Each port of a right-angle vacuum valve ends in a quick-release flange on a thin stainless tube. We need 6,000 a year, two for each valve.

Measured from the sealing face:
- ISO 2861 KF25 fixes the outside: 40 mm diameter, a rim 3 mm thick, a 15° back, a recess 26.2 mm in diameter and 2.5 mm deep, and a hub of 28 mm at most.
- The tube is 25.4 mm outside with a 22.1 mm bore. Its end stands 4 mm behind the face.
- A clamp wedges on the 15° back and can draw the joint together with 5 kN. It bears on about half of the circle.
- The vacuum side must have no crack that traps gas.
- Baked at 150 °C.

The standard settles the front, so my choices are how to hold the tube and where to weld it. The flange is turned in 304, and electropolished after welding.

A socket of 25.5 mm gives the 25.4 mm tube 0.1 mm of play. It is 8.7 mm deep, from the tube's end at 4 mm to the hub's end at 12.7 mm, so the tube sits square before welding. In front of it a 1.5 mm web has the tube's own 22.1 mm bore. Tube and web meet flush, and the weld is made there from inside, which closes the socket to the vacuum.

The hub uses the full 28 mm allowed, for a wall of 1.25 mm round the socket. At its root the flange is 4.6 mm thick: 5,000 / (π × 28 × 4.6 / 2) = 25 MPa in shear. Bending governs: the clamp's bore is 31 mm, so the middle of its bearing is 35.5 mm in diameter, 3.75 mm out from the root. That gives 5,000 × 3.75 / (π × 28 / 2 × 4.6² / 6) = 121 MPa, against a yield of about 205 MPa cold and 150 MPa at 150 °C, so the rim holds. A 0.8 mm radius eases that corner, and the rim's edges are broken by 0.3 mm.

The part in CadQuery (millimetres):

```python
"""KF flange."""

from math import radians, tan
import cadquery as cq

KF_D, KF_RIM, KF_TAPER, KF_RECESS_D, KF_RECESS = 40, 3, 15, 26.2, 2.5
KF_HUB_D, KF_L, KF_R = 28, 12.7, 0.8
PORT_D, PORT_BORE = 25.4, 22.1
TUBE_END, WELD_PLAY = 4, 0.1  # a tube ends this far behind its flange's face; play in weld sockets
EDGE = 0.3  # broken edges
SOCKET_D = PORT_D + WELD_PLAY
KF_SLOPE = tan(radians(KF_TAPER))


def half_section(*corners):
    """A sketch to revolve about z, from (diameter, z) corners."""
    return cq.Workplane("XZ").polyline([(d / 2, z) for d, z in corners]).close()


def rims(part, d):
    """The circular edges of that diameter, lowest first."""
    return part.edges("%CIRCLE").filter(lambda e: abs(2 * e.radius() - d) < 1e-3).sort(lambda e: e.Center().z)


back = KF_RIM + (KF_D - KF_HUB_D) / 2 * KF_SLOPE
part = half_section((KF_RECESS_D, 0), (KF_D, 0), (KF_D, KF_RIM), (KF_HUB_D, back), (KF_HUB_D, KF_L), (SOCKET_D, KF_L),
                    (SOCKET_D, TUBE_END), (PORT_BORE, TUBE_END), (PORT_BORE, KF_RECESS),
                    (KF_RECESS_D, KF_RECESS)).revolve(360, (0, 0, 0), (0, 1, 0))
part = part.newObject([*rims(part, KF_D).vals(), rims(part, KF_RECESS_D).vals()[0]]).chamfer(EDGE)
part = rims(part, KF_HUB_D).first().fillet(KF_R)

result = part
```
